Welders change the cells of a floor pedal themselves, often with gloves on. We need the removable cover that brings the battery out with it.

The opening in the pedal's bottom plate is 50 × 72 mm; its centre is the datum, with y to the toe. The plate has M3 threads at x 0, y ±42, for thumb screws with heads 6 mm high. The floor is 10 mm below the plate.

The holder for three AA cells measures 48 × 58 × 16 mm. It sits on the inside, centred at y 4, and its two M3 screws go in from the cell side at x ±7.5, y 4.

Rubber feet, 21 mm in diameter, stand at x ±29.5, y -58.5. Toward the toe there is free room to y 100.

Cells and holder weigh under 100 g. The floor is dusty, sometimes oily. Quantity: 3,000 a year.

The load is small, so the plate's thickness follows from the height under the pedal. I use 1.5 mm S355, laser cut, bent once and powder coated. With 6 mm screw heads below it, 2.5 mm remains to the floor.

At 58 × 96 mm it overlaps the opening by 4 mm at the sides and 12 mm at the ends, which leaves room for the screws at y ±42. Corners of 8 mm radius keep it clear of the feet.

The holder's screws come from the cell side, and the sheet is too thin to tap. Two clinch nuts in 4.2 mm holes take them.

A gloved finger cannot pick up the edge of a flat sheet. A tab 20 mm wide therefore stands out 8 mm at the toe end, away from the feet, and turns down. It ends 3 mm above the floor, with its corners rounded.

The part in CadQuery (millimetres):

```python
"""Battery hatch."""

import cadquery as cq

T = 1.5
BEND = 0.8  # inside radius, in thicknesses
CLEAR = {2: 2.2, 3: 3.4, 4: 4.5, 6: 6.5}  # through holes, by thread
CLINCH = {3: (4.2, 6.3, 1.5), 4: (5.4, 7.9, 2)}  # self-clinching nuts: hole, body, height
HATCH_W = 58
HATCH_L = 96
HATCH_SCREWS = [(0, -42), (0, 42)]
TAB_W, TAB_L, TAB_H = 20, 8, 7
HOLDER_Y = 4
HOLDER_SCREWS = [(-7.5, 0), (7.5, 0)]

hatch = (
    cq.Workplane("XY")
    .rect(HATCH_W, HATCH_L)
    .extrude(T)
    .edges("|Z")
    .fillet(8)
    .faces(">Z")
    .workplane(origin=(0, 0, 0))
    .pushPoints(HATCH_SCREWS)
    .hole(CLEAR[3])
    .faces(">Z")
    .workplane(origin=(0, HOLDER_Y, 0))
    .pushPoints(HOLDER_SCREWS)
    .hole(CLINCH[3][0])
)

# tab to lift it by
end = HATCH_L / 2 + TAB_L
inside = BEND * T
outside = inside + T
tab = (
    cq.Workplane("YZ")
    .moveTo(end, T - TAB_H)
    .lineTo(end, T - outside)
    .tangentArcPoint((-outside, outside))
    .lineTo(HATCH_L / 2, T)
    .lineTo(HATCH_L / 2, 0)
    .lineTo(end - outside, 0)
    .tangentArcPoint((inside, -inside))
    .lineTo(end - T, T - TAB_H)
    .close()
    .extrude(TAB_W / 2, both=True)
    .faces("<Z")
    .edges("|Y")
    .fillet(2)
)

result = hatch.union(tab)
```
